This small spindle turns one drill of a two-spindle boring head at 3,450 rpm. Annual quantity: 600.

Zero is the rear face of the housing that holds it; forward is positive.

- Drawn-cup needle bearings HK0810, without inner rings, at 0.5 to 10.5 and 36.5 to 46.5
- A driving gear, 34 teeth, module 0.7, 20°, on an axis 17.85 away, at -11.75 to -1.75
- A bronze washer, 8 x 14 x 1, against the housing's rear face, with 0.25 end play
- A drill chuck that takes the drill's thrust on its own bearing; its rear face is at 53.2. It has a 7.985 mm socket, 19 deep, and a 3 mm cross pin at 64.2

The drill must turn at twice the driving gear's speed. Torque is 2 N·m, or 4.1 N·m if the other drill idles. Grease lubricates everything behind the chuck. The housing is closed, so the spindle enters from the rear.

Twice the speed of 34 teeth means 17 teeth, and their centre distance is then the 17.85 mm given. The pinion is cut on the shaft itself: at a root of about 10 mm there is no room for a hub on an 8 mm spindle.

At 4.1 N·m the teeth push with 733 N, 12 mm behind the first bearing's middle. That bends the 8 mm shaft with 175 MPa, and the tooth roots see about 340 MPa over the 9.5 mm of common face. The needles also run straight on the shaft. So it is 16MnCr5, turned and hobbed, case-hardened, with the raceway ground.

A relief 1.1 mm wide in front of the pinion lets the grinding wheel run out.

From the pinion forward the shaft is a plain 8 mm, so that it slides through washer and needles from the rear. Its last 18 mm press into the chuck, with a 3.03 mm cross hole for the pin. The case ends short of this hole.

The part in CadQuery (millimetres):

```python
"""Bit spindle. Its z points forward from the pinion's front face, 1.25 behind the housing's rear face."""

from math import acos, cos, degrees, radians, sin, tan
import cadquery as cq

PIN_PLAY = 0.03
EDGE_BREAK = 0.5
WHEEL_RELIEF = (0.4, 1.1)
MOTOR_X = 181
NOSE_L = 76
NECK_L = 68
NECK_GRIP = 30
CASE_L = 73
TURRET_L = 28
TURRET_SPIGOT_L = 30
MODULE = 0.7
SPINDLE_TEETH = 17
FACE_W = 10
BACKLASH = 0.05
NEEDLE = (8, 12, 10)
THRUST = (8, 16, 5)
SUPPORT_WASHER = (10, 16, 1.2)
THRUST_ROOM_L = 11
END_PLAY = 0.25
PINION_WASHER = (8.1, 14, 1)
CHUCK_SEAT_L = 18
CHUCK_PIN = (3, 14)
CHUCK_PIN_Z = 11
NECK_X = MOTOR_X - NOSE_L + NECK_GRIP
CASE_X = NECK_X - NECK_L
TURRET_X = CASE_X - CASE_L + TURRET_SPIGOT_L
TURRET_FACE_X = CASE_X - CASE_L - TURRET_L
PINION_X = TURRET_X + PINION_WASHER[2] + END_PLAY
SUPPORT_X = TURRET_FACE_X + THRUST_ROOM_L
CHUCK_X = SUPPORT_X - SUPPORT_WASHER[2] - THRUST[2]
JOURNAL_L = PINION_X - CHUCK_X


def polar(r, angle):
    return r * cos(radians(angle)), r * sin(radians(angle))


def teeth(z, count):
    """Involute teeth of 20 degrees, one of them on +x."""
    pitch = MODULE * count / 2
    base, root, tip = pitch * cos(radians(20)), pitch - 1.25 * MODULE, pitch + MODULE
    involute = lambda r: tan(acos(base / r)) - acos(base / r)
    half = lambda r: 90 / count + degrees(involute(pitch) - involute(max(r, base)) - BACKLASH / 2 / pitch)
    foot = max(root, base)
    step = 360 / count
    sketch = cq.Workplane("XY", origin=(0, 0, z)).moveTo(*polar(root, -half(root)))
    for a in (k * step for k in range(count)):
        if root < base:
            sketch = sketch.lineTo(*polar(base, a - half(base)))
        sketch = (
            sketch.threePointArc(polar(pitch, a - half(pitch)), polar(tip, a - half(tip)))
            .threePointArc(polar(tip, a), polar(tip, a + half(tip)))
            .threePointArc(polar(pitch, a + half(pitch)), polar(foot, a + half(foot)))
        )
        if root < base:
            sketch = sketch.lineTo(*polar(root, a + half(root)))
        sketch = sketch.threePointArc(polar(root, a + step / 2), polar(root, a + step - half(root)))
    return sketch.close()


spindle = (
    cq.Workplane("XY", origin=(0, 0, -1))
    .circle(NEEDLE[0] / 2)
    .extrude(JOURNAL_L + CHUCK_SEAT_L + 1)
    .faces(">Z")
    .chamfer(EDGE_BREAK)
)

pin_hole = (
    cq.Workplane("XZ", origin=(0, 0, JOURNAL_L + CHUCK_PIN_Z))
    .circle((CHUCK_PIN[0] + PIN_PLAY) / 2)
    .extrude(NEEDLE[0], both=True)
)
groove = (
    cq.Workplane("XY")
    .circle(NEEDLE[0])
    .circle((NEEDLE[0] - WHEEL_RELIEF[0]) / 2)
    .extrude(WHEEL_RELIEF[1])
)

result = spindle.cut(pin_hole).cut(groove).union(teeth(-FACE_W, SPINDLE_TEETH).extrude(FACE_W))
```
